- Terminal for the 24 V DC coil of a sealed contactor. It joins an outside control wire to a coil lead inside.
- The coil takes at most 3 W, so the current is 3/24 = 0.13 A.
- It passes through a slot of 5.1 x 0.86 mm in a moulded base, 3.5 mm thick at that point. Heights count from the base's inner face.
- Outside, a 0.5 mm² stranded wire is soldered by hand. The terminal must stay put when the wire is pushed or pulled.
- Inside, a 0.13 mm² PTFE-insulated lead comes up from below and is soldered on.
- An earthed plate beside it has its upper face 6.4 mm below the inner face. A moving insulator comes within 1.5 mm of the slot's middle plane on one side.
- Insulation test: 500 V to the chassis.
- Quantity: 40,000 a year.

Handling sets the size of this terminal, since 0.13 A needs almost no metal. Brass strip is stiff enough and conducts well enough. A progressive die pierces and blanks it flat, and silver plating helps both solder joints.

The strip is 5 x 0.76 mm. A 10 N sideways push at the eye bends it most at the barb notches, where 4.3 mm of width is left: 10 x 4.6/0.41 = 112 MPa, well within hard brass.

The outer eye is 2.2 x 2.6 mm, with 1.4 mm of metal at its sides and top. The inner hole is 1.2 mm across, enough for the thin lead, and sits just below the ears. The strip ends 4.4 mm down, which leaves 2 mm of height above the earthed metal.

Ears 6.4 mm across bear on the inner face. Barbs laid over on the outer side, 3.5 mm away, trap the base between them.

CAD program (CadQuery, mm):

```python
"""Coil lug."""

import cadquery as cq

SPIGOT_H = 1.5
FLANGE_H = 2
FACE_H = SPIGOT_H + FLANGE_H
COIL_LUG_T = 0.76
COIL_LUG_W = 5
COIL_LUG_TOP = 11.5
COIL_EYE = (2.2, 2.6)
LEAD_EYE_D, LEAD_EYE_DROP, LUG_END = 1.2, 2, 2.4
KEY_OUT, KEY_H, KEY_R = 0.7, 1.3, 0.3  # ears that seat a lug on the base's inner face
BARB_OUT, BARB_H = 0.35, 0.7  # staked out of a lug's edges once it is home
COIL_LUG = (COIL_LUG_T, COIL_LUG_W, COIL_LUG_TOP, COIL_EYE, LEAD_EYE_DROP, LEAD_EYE_D)


def flat_lug(t, w, top, eye, drop, hole_d):
    """A lug with a solder eye outside, and two ears and a hole at drop inside."""
    eye_w, eye_l = eye
    blade = (
        cq.Workplane("YZ")
        .center(0, (top - w / 2) / 2)
        .slot2D(top + w / 2, w, 90)
        .extrude(t / 2, both=True)
    )
    tail = cq.Workplane("XY").box(t, w, 2 * (drop + LUG_END)).edges("|X").fillet(LUG_END)
    ears = (
        cq.Workplane("XY")
        .box(t, w + 2 * KEY_OUT, KEY_H)
        .edges("|X")
        .fillet(KEY_R)
        .translate((0, 0, -KEY_H / 2))
    )
    solder_eye = (
        cq.Workplane("YZ")
        .center(0, top - (w - eye_w + eye_l) / 2)
        .slot2D(eye_l, eye_w, 90)
        .extrude(t, both=True)
    )
    hole = cq.Workplane("YZ").center(0, -drop).circle(hole_d / 2).extrude(t, both=True)
    return blade.union(tail).union(ears).cut(solder_eye).cut(hole)


t = COIL_LUG_T
w = COIL_LUG_W
z = FACE_H


def barb_pair(out, foot):
    """A wedge on each edge of the lug, pointing out (or in, if out is negative)."""
    wedge = (
        cq.Workplane("YZ")
        .polyline([(w / 2, foot), (w / 2 + out, foot), (w / 2, foot + BARB_H)])
        .close()
        .extrude(t / 2, both=True)
    )
    return wedge.union(wedge.mirror("XZ"))


result = (
    flat_lug(*COIL_LUG)
    .union(barb_pair(BARB_OUT, z))
    .cut(barb_pair(-BARB_OUT, z + BARB_H))
)
```
